Hair and dust creep up the shaft of a floor robot's side brush and would reach its gear case. Design the seal that stops them.

Take the upper face of the chassis floor as zero. The upright acetal shaft is 7 mm across and passes through an 8 mm hole there, whose edge is chamfered to 8.6 mm. The gear case's flat boss, 11 mm across, faces the floor at 1.5 mm. Outside the boss the gap is 3.5 mm. The seal is laid over the hole before the case is screwed down.

The shaft turns at 140 rpm with only 0.04 N·m to spare for everything, so drag must be slight. Floors may be damp. There are two per robot, 120,000 a year.

A lip seal would take too much of 0.04 N·m, and at 51 mm/s of surface speed it isn't needed: the enemy is hair, not pressure. A flat felt washer stops fibres, holds a little grease and rubs lightly.

I cut it from 2 mm sheet on a steel-rule die. The boss squeezes it to 1.5 mm, a quarter of its thickness, which keeps it from turning with the shaft. The bore is 7 mm, so it touches the shaft without gripping it. The outside is 14 mm. That covers the chamfered hole by 2.7 mm all round, and the rim beyond the boss stays loose and thick as a second barrier.

The part in FreeCAD (millimetres):

```python
"""Felt ring."""

import FreeCAD as App
import Part
from FreeCAD import Vector

JOURNAL_D = 7


def disc(d, thickness):
    return Part.makeCylinder(d / 2, thickness, Vector(0, 0, 0))


def felt_ring():
    thickness = 2
    return disc(JOURNAL_D + 7, thickness).cut(disc(JOURNAL_D, thickness))


result = felt_ring()
Part.show(result)
```
